- One of five sprung wafers that block a lock's plug until the right key is in. This one reads an uncut place on the key; the same drawing must also give wafers for cuts 0.75 and 1.5 deep.
- Datum: plug axis, with the wafer in its unlocked position; mm.
- Plug: 11.9 across, in a 12 bore. Wafer slot 4.98×0.98.
- Key: 2 thick, 6.7 high, centred. Its lower edge sets the wafer's height.
- Without the key the wafer rises 1.2 into a channel 5.3 wide. Wafers for the deepest cut also drop 1.5 as the key passes.
- Spring: 1.5 across, 3.3 to the side of the axis, pushing up at y 1.2; the plug has room out to x 4.
- Forcing the plug with 0.5 N m can put 83 N on one wafer's edge.
- 100,000 a year of this code, 250,000 in all.

At a quarter of a million small flat pieces, stamping from strip is the natural choice. Brass, 0.8 mm thick, slides well in its slot and against the key.

The ends follow a circle of 11.8 mm, so the wafer lies 0.05 mm inside the plug when the key sets it, and stands 1.15 mm proud when the spring lifts it. The width is 4.8 mm, which leaves 0.18 mm of play.

The key passes through a window 2.3 mm wide. Its sill does the reading: it lies 3.35 mm below the axis for an uncut place, and 0.75 mm higher for each step of cut. The window's top stays at 5 mm for every code, which lets the deepest-cut wafer drop 1.5 mm without touching the key.

A tab 1.2 mm high reaches out to 4 mm and takes the spring. Outline corners are rounded 0.2 mm for the punch.

The model, in OpenSCAD:

```openscad
// Wafer A.

$fn = 96;

WAFER_T = 0.8;
WAFER_W = 4.8;
WAFER_L = 11.8;
TAB_X = 4;
TAB_Y = 1.2;
TAB_H = 1.2;
BLADE_H = 6.7;
BLADE_T = 2;
CODE = [1, 2, 1, 0, 0];
CUT_STEP = 0.75;
DROP = max(CODE) * CUT_STEP;  // of a wafer below the plug, as the uncut blade passes
cut = 0;
WAFER_R = 0.2;   // corner radius of the outline
WINDOW_R = 0.15; // corner radius of the window

// the spring pushes on this tab
module tab() {
    translate([0, TAB_Y])
        square([TAB_X, TAB_H]);
}

// the key's cut bears on the window's sill
module window() {
    width = BLADE_T + 0.3;
    height = BLADE_H + 0.15 + DROP - cut * CUT_STEP;

    translate([-width / 2, cut * CUT_STEP - BLADE_H / 2])
        offset(r = WINDOW_R) offset(delta = -WINDOW_R)
            square([width, height]);
}

module outline() {
    // outer corners, then inner ones
    offset(r = WAFER_R) offset(delta = -WAFER_R)
        offset(r = -WAFER_R) offset(delta = WAFER_R)
            union() {
                intersection() {
                    circle(d = WAFER_L);
                    square([WAFER_W, 2 * WAFER_L], center = true);
                }
                tab();
            }
}

module wafer() {
    linear_extrude(height = WAFER_T, center = true)
        difference() {
            outline();
            window();
        }
}

wafer();
```
